Three lithium cells keep a robot's position encoders alive, and this lid closes their opening in the side of a cast-iron housing and carries their circuit board on its inside. From the opening's centre, the opening is 78 mm wide and 81 high with 8 mm corners, the flat face round it is free for 62 mm to the left, 65 to the right, 61 up and 66 down, and the board, 72 by 76 mm and about 0.1 kg, sits centred with four M3 holes on a 62 by 66 mm rectangle and needs 5 mm free behind it. It stands indoors at IP40, comes off every few years to change cells, and is needed 300 times a year.

The lid only has to cover a hole and hold 0.1 kg, so a flat blank will do. I cut it by laser from 1.9 mm DC01 sheet, tumble off the burrs and powder-coat it. At 300 a year a stamping tool wouldn't pay.

At 114 by 117 mm it overlaps the opening by 18 mm on every side and stays inside the free face. Six 4.5 mm holes for M4 screws stand 8 mm from the edges, in two columns 98 mm apart and at 50.5 mm pitch, which holds the sheet flat on the machined face. IP40 then needs no gasket.

Four 4.2 mm holes on the board's own rectangle take pressed-in standoffs. I mask these holes before coating, as the powder would narrow them by over 0.1 mm and the standoffs wouldn't go in. With 10 mm standoffs flush outside, the board hangs 8.1 mm behind the sheet. Lid, board and cells come out in one piece, and the board passes the opening with 2.5 mm to spare at its edges and 0.5 at its corners. The corners are rounded to 4 mm.

The model, in FreeCAD:

```python
"""Battery lid, seen from outside with x to the right and y up. The opening's centre is at x 175, y 556.5; z = 0 lies on the housing and z = 1.9 is the outside."""

import FreeCAD as App
import Part
from FreeCAD import Vector

CLEARANCE = {3: 3.4, 4: 4.5, 5: 5.5, 6: 6.6, 8: 9, 10: 11, 12: 13.5, 16: 17.5, 20: 22}


def grid(us, vs):
    return tuple((u, v) for u in us for v in vs)


COVER_T = 1.9
BATTERY_LID = (118, 232, 498, 615)
BOARD_AT = (175, 556.5)
BATTERY_SCREWS_D = 4
BATTERY_SCREWS_AT = grid((126, 224), (506, 556.5, 607))
BOARD_SCREWS_AT = grid((-31, 31), (-33, 33))
STANDOFF_HOLE = 4.2
STANDOFF_AT = tuple((BOARD_AT[0] + u, BOARD_AT[1] + v) for u, v in BOARD_SCREWS_AT)

x0, x1, y0, y1 = BATTERY_LID
lid = Part.makeBox(x1 - x0, y1 - y0, COVER_T, Vector(x0, y0, 0))
lid = lid.makeFillet(4, [e for e in lid.Edges if e.BoundBox.ZLength > COVER_T / 2])

holes = []
for at, d in ((BATTERY_SCREWS_AT, CLEARANCE[BATTERY_SCREWS_D]), (STANDOFF_AT, STANDOFF_HOLE)):
    for x, y in at:
        holes.append(Part.makeCylinder(d / 2, COVER_T + 2, Vector(x, y, -1)))

result = lid.cut(Part.makeCompound(holes))
Part.show(result)
```
